- Joins the head plate of a grab, where the ropes pull, to the bolted flange below.
- Datum: the centre line and the flange's top. The head plate's underside is 110 mm up.
- A column of 770 mm outside diameter stands under the flange.
- M24 bolt heads stand on the flange on an 850 mm circle, 15 mm high; their corners reach in to a radius of 404 mm.
- A 25 mm rib under the head plate ends on the neck's inside at 0° and 180°, 60 mm deep. It brings 61 kN to each end, or 123 kN with a rope slack on each side.
- The motor inside needs at least 500 cm² of opening for air. A 6 mm sensor lead leaves at 330°.
- 60 a year.

The straightest way down is a drum right over the column, so the neck has the same 770 mm outside diameter. That also clears the bolt heads by 19 mm. It is a strip of 20 mm S355, laser cut with its openings while flat, then rolled and welded.

Four slots of 300 × 50 mm give about 580 cm² for air, and the one at 330° also passes the sensor lead. Their round ends avoid sharp corners. They start 33 mm above the flange, clear of the weld and the bolt heads.

The slots leave four posts about 288 mm wide. The rib's ends fall on two of these: 123,000 / (288 × 20) = 21 MPa on average. The rib isn't central on its post; the nearest slot ends 34 mm from its face. Local stress at that weld is therefore higher, and is the place to inspect.

CAD program (CadQuery, mm):

```python
"""Neck."""

import math
import cadquery as cq


def rolled_opening(radius, thickness, azimuth, z, width, height):
    """The cutter for an opening that is cut in the flat and then rolled: its walls stand radial."""
    outline = cq.Workplane("XY").slot2D(width, height).val().Edges()
    middle = radius - thickness / 2

    def section(x):
        def wrap(p):
            return cq.Vector(x, x * math.tan(p.x / middle), z + p.y)

        return cq.Wire.assembleEdges(
            [
                cq.Edge.makeSpline(
                    [wrap(e.positionAt(i / 16)) for i in range(17)],
                    parameters=list(range(17)),
                )
                for e in outline
            ]
        )

    inner = section((radius - 2 * thickness) * math.cos(width / 2 / middle))
    outer = section(radius + thickness)
    cutter = cq.Solid.makeLoft([inner, outer], True)
    return cutter.rotate(cq.Vector(0, 0, 0), cq.Vector(0, 0, 1), azimuth)


COLUMN_R = 385
RING_Z = 2476
RING_T = 35
HOOD_T = 4
FLANGE_Z = RING_Z + RING_T + HOOD_T
FLANGE_T = 25
NECK_Z = FLANGE_Z + FLANGE_T
NECK_T = 20
HEAD_Z = 2650
SLOT_Z = 2598
NECK_OPENINGS = [(a, SLOT_Z - NECK_Z, 300, 50) for a in (60, 150, 240, 330)]
thickness = NECK_T
height = HEAD_Z - NECK_Z

shell = (
    cq.Workplane("XY")
    .circle(COLUMN_R)
    .circle(COLUMN_R - thickness)
    .extrude(height)
)
for opening in NECK_OPENINGS:
    shell = shell.cut(cq.Workplane(obj=rolled_opening(COLUMN_R, thickness, *opening)))

result = shell
```
